Two identical upright ribs in the tail of a cargo drone clamp the fin's two posts between them and tie both skins together; 80 are needed a year. With y measured aft from the nose and z up from the ground, the upper skin falls from z 312 at y 1050 to z 249 at y 1340 while the lower rises from 188 to 230, the 8 mm square aluminium posts stand at y 1080 and 1220 and reach down to z 238 and 226, their 14 mm round collars reach down to z 303 and 273, and a 2 mm cross former meets the rib at y 1150 with a 16 mm high tab centred at z 249. The fin brings about 20 N sideways, 100 mm above the deck, and the outer face must offer flat seats for a 10 x 70 mm film antenna at y 1080 or a 20 x 26 mm compass at y 1220, in a dry bay where every gram pulls the balance aft.

The fin load is small, about 2 N m, so the rib is mainly a spacer between skins and a broad glue face for the posts. I cut it by laser from 2 mm plywood: it bonds well, is light and doesn't disturb the compass. A flat plate also serves both sides.

The outline follows both skins with a 0.1 mm glue line. Two notches 14.3 mm wide in the top edge clear the post collars at the sides. Their floors, at z 302.5 and 272.5, lie 0.5 mm below the collars' undersides; if they were level, a collar that comes out a little long would stand on the wood and not seat on the deck. A slot of 2.2 x 16.2 mm takes the former's tab and sets the rib's position.

Three lightening holes, 50, 50 and 68 mm long, leave at least 8 mm of wood above and below. They stop 8 mm short of each post, so the full glue face remains. The solid strip between the second and third hole is 24 mm wide, enough for the 20 mm compass. The solid front end offers the antenna its flat seat at y 1080, but there the aluminium post runs behind about two thirds of the antenna's length, only 2 mm away, and would detune it; it wants about 20 mm from metal. So the front edge has a tongue 5 mm long from z 210 to 290, which makes a second seat at y 1050, 21 mm clear of the post, for half a gram of wood. I ask the antenna's designer to move it there, 30 mm forward.

CAD program (build123d, mm):

```python
"""Keel rib, drawn flat: x runs aft from the nose and y up from the ground. The stations' own x runs sideways from the drone's middle."""

import functools
import math
from bisect import bisect
from itertools import pairwise
from build123d import *

HALF_SPAN = 1495
STATIONS = [  # x; leading edge y, z; trailing edge y, z; height above and below the chord in per cent; nose exponent
    (0, -34, 288, 1400, 237, 8.1, 7.4, 0.60),
    (80, 26, 285, 1394, 237, 8.3, 7.6, 0.58),
    (160, 135, 283, 1372, 238, 8.3, 7.5, 0.55),
    (260, 291, 281, 1326, 240, 8.1, 7.2, 0.52),
    (360, 446, 278, 1280, 242, 7.7, 6.6, 0.50),
    (460, 557, 276, 1243, 244, 7.3, 5.9, 0.50),
    (580, 640, 275, 1219, 247, 7.1, 5.3, 0.50),
    (740, 737, 275, 1254, 253, 6.8, 4.8, 0.50),
    (920, 844, 275, 1320, 263, 6.5, 4.5, 0.50),
    (1120, 962, 275, 1382, 274, 6.3, 4.5, 0.50),
    (1320, 1079, 276, 1437, 286, 6.1, 4.5, 0.50),
    (1420, 1136, 278, 1470, 293, 5.9, 4.5, 0.50),
    (1495, 1180, 288, 1505, 301, 5.6, 4.5, 0.50)]
TIP_RAKE, TIP_BLEND, TAIL_POWER, NOSE_BLEND = 250, 36, 1.1, 0.04
BULGE, BULGE_WIDTH = 17, 240  # the belly swells under the cargo
BOND = 0.1
PLAY = 0.3
PLY, THICK_PLY, TAB_W = 2, 3, 16  # the thick one for firewall, nose keels, bulkhead and arm frames
TAB, SLOT, THICK_SLOT = (2 * PLY, TAB_W), *[(t + 2 * BOND, TAB_W + 2 * BOND) for t in (PLY, THICK_PLY)]  # the plates locate one another by tabs
FORMER_Y = 1150
KEEL_SPAN = (1050, 1340)
FORMER_TAB = 249
FIN_POST = 8
FIN_POSTS = [(1080, 368), (1220, 356)]
POST_COLLAR = (14, 7)
COLLAR_ROOM = 0.5  # under a collar, so that it seats on the deck and not on the rib
AERIAL_SEAT, AERIAL_Z = (10, 80), 250  # astride the front edge: its front half is a tongue, and keeps the antenna 21 clear of the post
ROWS = [(-r[0], *r[1:]) for r in STATIONS[:0:-1]] + STATIONS


@functools.cache
def bends(column):
    """Second derivatives of the fair curve through one column of the stations."""
    x, v, out = [r[0] for r in ROWS], [r[column] for r in ROWS], [0.0] * len(ROWS)
    for _ in range(60):
        for k in range(1, len(x) - 1):
            a, b = x[k] - x[k - 1], x[k + 1] - x[k]
            out[k] = (6 * ((v[k + 1] - v[k]) / b - (v[k] - v[k - 1]) / a) - a * out[k - 1] - b * out[k + 1]) / (2 * (a + b))
    return out


@functools.cache
def station(x):
    """The station at any x, with the tip's rake."""
    k = min(max(bisect([r[0] for r in ROWS], x) - 1, 0), len(ROWS) - 2)
    h = ROWS[k + 1][0] - ROWS[k][0]
    b = (x - ROWS[k][0]) / h
    a = 1 - b
    row = [a * ROWS[k][c] + b * ROWS[k + 1][c] + ((a ** 3 - a) * bends(c)[k] + (b ** 3 - b) * bends(c)[k + 1]) * h * h / 6 for c in range(1, 8)]
    row[0] += TIP_RAKE * math.exp((abs(x) - HALF_SPAN) / TIP_BLEND)
    return row


def fullness(s, nose=0.5):
    """An aerofoil's share of its greatest height, at the share s of its chord."""
    crest = nose / (nose + TAIL_POWER)
    return (s / crest) ** nose * (max(1 - s, 0) / (1 - crest)) ** TAIL_POWER


def mould_line(x, t, side):
    """y and z on the upper (1) or lower (-1) side; t runs from the leading edge, and its square is the share of the chord."""
    y0, z0, y1, z1, above, below, nose = station(x)
    below += (above - below) * math.exp(-t * t / NOSE_BLEND)  # one nose radius for both sides
    rise = (above if side > 0 else below) / 100 * (y1 - y0) * fullness(t * t, nose)
    rise += (side < 0) * BULGE * math.sin(math.pi * t * t) ** 4 * math.exp(-(x / BULGE_WIDTH) ** 2)
    return y0 + t * t * (y1 - y0), z0 + t * t * (z1 - z0) + side * (rise + BOND / 2)


def share(x, y):
    y0, _, y1, *_ = station(x)
    return math.sqrt((y - y0) / (y1 - y0))


def height(x, y, side):
    return mould_line(x, share(x, y), side)[1]


def steps(a, b, count):
    return [a + (b - a) * k / count for k in range(count + 1)]


def lines(*points):
    return [Edge.make_line(a, b) for a, b in pairwise(points)]


def upright(x, y, angle):
    """The middle plane of a plate that stands through x, y; its own x runs at that angle, its own y is the height."""
    along = Vector(1, 0, 0).rotate(Axis.Z, angle)
    return Plane((x, y, 0), x_dir=along, z_dir=along.cross(Vector(0, 0, 1)))


def lengthwise(x):
    return upright(x, 0, 90)


def reach(plane, u, side, thickness=PLY):
    """How high or low a plate may stand at u, with its glue line."""
    faces = [plane.from_local_coords((u, 0, w)) for w in (-thickness / 2, thickness / 2)]
    return side * (min(side * height(p.X, p.Y, side) for p in faces) - BOND)


def arcs(points):
    """Arcs through each three points; a line where they are straight."""
    trios = [[Vector(p) for p in points[k:k + 3]] for k in range(0, len(points) - 2, 2)]
    return [Edge.make_three_point_arc(a, b, c) if (b - a).cross((c - a).normalized()).length > 0.02 else Edge.make_line(a, c) for a, b, c in trios]


def panel(plane, u0, u1, top=None, thickness=PLY, inset=0):
    """The outline of a plate between the two skins, or from the lower skin to a level top."""
    us = [u0 + (u1 - u0) * (1 - math.cos(a)) / 2 for a in steps(0, math.pi, 24)]
    below = [(u, reach(plane, u, -1, thickness) + inset) for u in us]
    above = [(u, reach(plane, u, 1, thickness) - inset) for u in us] if top is None else [(u, top) for u in steps(u0, u1, 2)]
    return Face(Wire([*arcs(below), *lines(below[-1], above[-1]), *arcs(above[::-1]), *lines(above[0], below[0])]))


def lightening(plane, u0, u1, rim=7):
    """A hole with two round ends, that leaves a rim above and below."""
    ends = []
    for u, way in ((u0, 1), (u1, -1)):
        r = 0
        for _ in range(4):
            low, high = reach(plane, u + way * r, -1), reach(plane, u + way * r, 1)
            r = min(math.floor((high - low) / 2 - rim), (u1 - u0) / 2 - 1)
        ends.append((Vector(u + way * r, round((low + high) / 2)), r))
    return two_rounds(*ends[0], *ends[1])


def two_rounds(a, ra, b, rb):
    """Two circles and their outer tangents."""
    along, lean = (b - a).normalized(), math.degrees(math.acos((ra - rb) / (b - a).length))
    left, right = along.rotate(Axis.Z, lean), along.rotate(Axis.Z, -lean)
    return Face(Wire([*arcs([a + left * ra, a - along * ra, a + right * ra]), *lines(a + right * ra, b + right * rb),
                      *arcs([b + right * rb, b + along * rb, b + left * rb]), *lines(b + left * rb, a + left * ra)]))


COLLAR_SEATS = [(y, round(height(0, y, 1)) - 3) for y, _ in FIN_POSTS]


def plate(sketch, thickness=PLY):
    with BuildPart() as part:
        extrude(sketch, thickness / 2, both=True)
    return part.part


plane = lengthwise((FIN_POST + PLY) / 2)
with BuildSketch() as outline:
    add(panel(plane, *KEEL_SPAN))
    with Locations((KEEL_SPAN[0], AERIAL_Z)):
        Rectangle(*AERIAL_SEAT)
    with Locations((FORMER_Y, FORMER_TAB)):
        Rectangle(*SLOT, mode=Mode.SUBTRACT)
    with Locations([(y, z - COLLAR_ROOM) for y, z in COLLAR_SEATS]):
        Rectangle(POST_COLLAR[0] + PLAY, 2 * POST_COLLAR[1], align=(Align.CENTER, Align.MIN), mode=Mode.SUBTRACT)
    for span in ((1092, 1142), (1158, 1208), (1232, 1300)):
        add(lightening(plane, *span, 9), mode=Mode.SUBTRACT)

result = plate(outline.sketch)
```
